Design the beam that carries a mobile robot's left rear caster and passes part of its load forward to a roller above the drive wheel's axle. From the axle rearward and up from the floor: the pivot is at (210, 62), with two 28 mm bushes whose 1.5 mm flanges must fit a 24.4 mm gap with 0.4 mm float; the caster pad lies under (325, 132), on three M8 screws 28 mm apart; the roller's 10 mm stud sits at (0, 158). There a neighbouring beam fills the outboard 10 mm of the thickness as far as 31 mm behind the axle, and below 140 mm its ring, of 60 mm radius about (0, 80), fills all of it. The pivot load reaches 3.7 kN and the roller's 1.5 kN. The caster's wheel trails 25 mm and stands 60 mm inboard. The beam swings about 2° each way on dusty floors. Yearly need: 500, and as many of the other hand.

Float and flanges leave 21 mm for the beam at its pivot, so S355 plate of 22 mm is laser cut and faced there on both sides. The same is done at the nose, whose position sideways matters to the roller.

The nose keeps the inboard 10 mm as far as 42 mm behind the axle, which leaves 1 mm to the neighbour. It is 26 mm high, and its lower edge runs 5 mm above the neighbour's ring. The roller's load bends it by 1,500 × 42 = 63 N·m, or 56 MPa on 10 × 26 mm.

Behind the nose, the beam returns to full thickness and deepens toward the pivot. The arm up to the caster narrows to about 29 × 22 mm. With the caster's wheel trailing inboard, 2.4 kN acts 58 mm out and 85 mm to the side, which gives about 140 MPa there. A sharp inside corner at (279, 132), where the arm meets the pad's seat, could double or triple the stress and start a crack under repeated loads. This corner therefore has a radius of 5 mm, which ends just short of the pad and keeps the rise to about half, or some 210 MPa in all. The pad's screws are tapped 18 mm deep into the lower edge, which spares a welded foot. Chamfers of 1.7 mm let the bush flanges lie flat.

CAD program (build123d, mm):

```python
"""Rear rocker."""

import math
from build123d import *

def tan(degrees):
    return math.tan(math.radians(degrees))


HIGH = (Align.CENTER, Align.CENTER, Align.MAX)
HEIGHT = 265
WHEEL_D = 160
AXLE_Z = WHEEL_D / 2
CASTER_X = 325
CASTER_Y = 195
PIVOT_X, PIVOT_Z = 210, 62  # four pivots carry the frame, as far ahead of the load as behind it
ROCKER_Y = 245
ROCKER_T = 21
ROCKER_LOW = 38
ROCKER_WAIST = 102
BEAM_END_H = 32
FOLLOWER_Z = 158
FOLLOWER_D = 26
FOLLOWER_STUD = 10
EAR_WEB = 10
LAP_T = 10
LAP_GAP = 1
LAP_X = 42
BUSH_OD = 28
BUSH_SEAT_CHAMFER = 1.7
CASTER_H = 122
PAD_L, PAD_T = 84, 10
PAD_SCREWS = [(x, ROCKER_Y + ROCKER_T / 2 - CASTER_Y) for x in (-28, 0, 28)]
REDUCER_D = 90


def prism(sketch, low, top, draft=0.0):
    with BuildPart() as block:
        with BuildSketch(Plane.XY.offset(low)):
            add(sketch)
        extrude(amount=top - low, taper=draft, dir=(0, 0, 1))
    return block.part


def chamfered(steps):
    """Points (radius, z) of a turned outline from steps (diameter, z) or (diameter, z, chamfer)."""
    corners, points = [Vector(s[0] / 2, s[1]) for s in steps], []
    for k, (step, corner) in enumerate(zip(steps, corners)):
        if len(step) > 2:
            points += [corner + (other - corner).normalized() * step[2] for other in (corners[k - 1], corners[(k + 1) % len(steps)])]
        else:
            points.append(corner)
    return [(p.X, p.Y) for p in points]


def section(steps):
    """Half section of a round piece, ready to revolve about z."""
    with BuildSketch(Plane.XZ) as half:
        Polygon(*chamfered(steps), align=None)
    return half.sketch


PITCH = {3: 0.5, 4: 0.7, 5: 0.8, 6: 1, 8: 1.25, 10: 1.5, 12: 1.75, 16: 2}


def drilled_depth(thread, deep):
    return deep + 3 * PITCH[thread]


def blind_hole(d, deep, point=140):
    """Down from z = 0, with the drill's point."""
    with BuildPart() as hole:
        revolve(section([(0, 0), (0, -deep - d / 2 / tan(point / 2)), (d, -deep), (d, 0)]), Axis.Z)
    return hole.part


def tapped_hole(thread, deep):
    """A blind tapped hole down from z = 0, with the drill's run-out."""
    with BuildPart() as hole:
        add(blind_hole(thread - PITCH[thread], drilled_depth(thread, deep)))
        Cylinder(thread / 2, deep, align=HIGH)
    return hole.part


BEAM_END_Z = CASTER_H + PAD_T
REDUCER_SEAT = REDUCER_D + 0.03
ROCKER_BORES = {-1: [((0, AXLE_Z), REDUCER_SEAT), ((-PIVOT_X, PIVOT_Z), BUSH_OD)], 1: [((PIVOT_X, PIVOT_Z), BUSH_OD)]}  # front, rear
ROCKER_LEAD_INS = {REDUCER_SEAT: 0.4, BUSH_OD: BUSH_SEAT_CHAMFER}
EAR_H = FOLLOWER_D + 2 * EAR_WEB
ROCKER_SKIN, ROCKER_SEAT_W = 0.5, 63  # a band is faced across the plate at the pivot, and at the reducer or the nose
ROCKER_SEATS = {-1: (-PIVOT_X, -30, 30), 1: (PIVOT_X, LAP_X - ROCKER_SEAT_W / 2)}
ROCKER_HOLDS, HOLD_D = {-1: [(-72, 80), (-254, 122)], 1: [(84, 140), (254, 122)]}, 7  # a rocker is screwed down here while it is bored


def caster_arm(end):
    """Corners of the arm from the pivot up to the caster's pad, along its lower edge and back along its upper one."""
    knee, tail, top = CASTER_X - PAD_L / 2, CASTER_X + PAD_L / 2, BEAM_END_Z + BEAM_END_H
    return [(end * x, z) for x, z in ((PIVOT_X - 24, ROCKER_LOW), (PIVOT_X + 24, ROCKER_LOW), (knee - 4, BEAM_END_Z), (tail, BEAM_END_Z), (tail, top), (knee - 14, top), (PIVOT_X + 6, ROCKER_WAIST))]


def rear_rocker_outline(under=0.0):
    low, top = FOLLOWER_Z - FOLLOWER_D / 2, FOLLOWER_Z + FOLLOWER_D / 2
    with BuildSketch() as outline:
        Polygon(*caster_arm(1), (LAP_X + 28, top), (0, top), (0, low), (LAP_X + 8, low), align=None)
        fillet([v for v in outline.vertices() if v.X > 0 and v.Y != BEAM_END_Z], 10)
        fillet([v for v in outline.vertices() if v.X < CASTER_X and abs(v.Y - BEAM_END_Z) < 0.001], 5)  # the arm's inside corner; it ends just short of the pad
        with Locations((0, FOLLOWER_Z)):
            Circle(FOLLOWER_D / 2)
        with Locations((PIVOT_X, PIVOT_Z)):
            Circle((BUSH_OD - under) / 2, mode=Mode.SUBTRACT)
    return outline.sketch


def rocker_blank(outline, end):
    """What both rockers have; the inboard seats lie on z = 0."""
    with BuildPart() as blank:
        add(prism(outline, -ROCKER_SKIN, ROCKER_T + ROCKER_SKIN))
        with Locations(*[(x, 0, z) for x in ROCKER_SEATS[end] for z in (-ROCKER_SKIN, ROCKER_T + ROCKER_SKIN)]):
            Box(ROCKER_SEAT_W, 2 * HEIGHT, 2 * ROCKER_SKIN, mode=Mode.SUBTRACT)
        for _, d in ROCKER_BORES[end]:
            chamfer([e for e in blank.edges().filter_by(GeomType.CIRCLE) if e.is_closed and abs(2 * e.radius - d) < 0.001], ROCKER_LEAD_INS[d])
        with Locations(*ROCKER_HOLDS[end]):
            Hole(HOLD_D / 2)
        with Locations(*[Location((end * CASTER_X + x, BEAM_END_Z, ROCKER_T / 2), (90, 0, 0)) for x, _ in PAD_SCREWS]):
            add(tapped_hole(8, 18), mode=Mode.SUBTRACT)
    return blank.part


with BuildPart() as rocker:
    add(rocker_blank(rear_rocker_outline(), 1))
    with Locations((0, FOLLOWER_Z)):
        Hole(FOLLOWER_STUD / 2)
    with Locations((LAP_X, FOLLOWER_Z, ROCKER_T)):  # the nose keeps its inboard half
        Box(2 * LAP_X, EAR_H, LAP_T + LAP_GAP, align=(Align.MAX, Align.CENTER, Align.MAX), mode=Mode.SUBTRACT)

result = rocker.part
```
